- For pushing and steering a 220 kg microscope stand through a building.
- Fixing: two steel bosses, 300 mm apart on a level line 933 mm above the floor, each ending in a 13.9 mm spigot that points straight out. An M6 screw goes in through an 11 mm bore in each spigot and holds the boss to the stand.
- The stand's side is flat there and about 360 mm wide; the handle's axis runs 60 mm off it.
- Both ends take a 40 mm ball knob with a plain 26 mm bore.
- People push from behind and also pull at the corners: 200 N on one knob.
- Wiped daily. 60 a year.

To steer from the corners, the grip must wrap round the stand. I bend one S235 tube, 26 x 2 mm, which fits the knobs. The middle is straight for 350 mm. Each side then bends gently by 18 degrees at a 200 mm radius and sharply by 52 degrees at 55 mm, and ends about 95 mm further forward. Overall it spans about 680 mm, so hands pass well clear of the 360 mm body. Behind it stay 47 mm for fingers.

The spigots go through 14 mm cross holes and are welded round the outside, which leaves their bores open for the screws. These holes lie 15 degrees off the plane of the bends, so the ends rise a little toward the hand.

They are also the weak section. With 200 N up to 197 mm away, 39 N m act on about 300 mm³, even if the weld filled nothing: 131 MPa. S235 carries that, and it welds and bends easily. The coat follows the welding. The ends are masked where the knobs sit, as a coated tube would not enter their bore.

The model, in CadQuery:

```python
"""Handle, drawn flat in the plane of its bends.

The origin lies on the tube's axis, midway between the bosses; x runs level along the stand's side and y forward.
On the stand the handle is turned by 15 degrees about x, so that its ends rise.
"""

import math
import cadquery as cq

HANDLE_D = 26
HANDLE_TILT = 15
HANDLE_PATH = (175, (18, 200), 45, (52, 55), 40)  # from the middle: straights, and bends as (angle, radius)


def sin(a):
    return math.sin(math.radians(a))


def cos(a):
    return math.cos(math.radians(a))


def route(start, heading, steps):
    """A path in xy of straights and (angle, radius) bends to the left; and its end point and heading there."""
    x, y = start
    path = cq.Workplane("XY").moveTo(x, y)
    for step in steps:
        if isinstance(step, tuple):
            angle, r = step
            cx, cy = x - r * sin(heading), y + r * cos(heading)
            middle, end = ((cx + r * sin(a), cy - r * cos(a)) for a in (heading + angle / 2, heading + angle))
            path = path.threePointArc(middle, end)
            heading += angle
            x, y = end
        else:
            x, y = x + step * cos(heading), y + step * sin(heading)
            path = path.lineTo(x, y)
    return path, (x, y), heading


_, (END_X, END_Y), HANDLE_HEADING = route((0, 0), 0, HANDLE_PATH)
HANDLE_STEPS = (*HANDLE_PATH[:0:-1], 2 * HANDLE_PATH[0], *HANDLE_PATH[1:])
HANDLE_LINE, _, _ = route((-END_X, END_Y), -HANDLE_HEADING, HANDLE_STEPS)

tube = (
    cq.Workplane(
        cq.Plane(
            origin=(-END_X, END_Y, 0),
            xDir=(0, 0, 1),
            normal=(cos(HANDLE_HEADING), -sin(HANDLE_HEADING), 0),
        )
    )
    .circle(HANDLE_D / 2)
    .circle(HANDLE_D / 2 - 2)
    .sweep(HANDLE_LINE)
)

holes = (
    cq.Workplane(cq.Plane(origin=(0, 0, 0), xDir=(1, 0, 0), normal=(0, -cos(HANDLE_TILT), sin(HANDLE_TILT))))
    .pushPoints([(-150, 0), (150, 0)])
    .circle(14 / 2)
    .extrude(HANDLE_D, both=True)
)

result = tube.cut(holes)
```
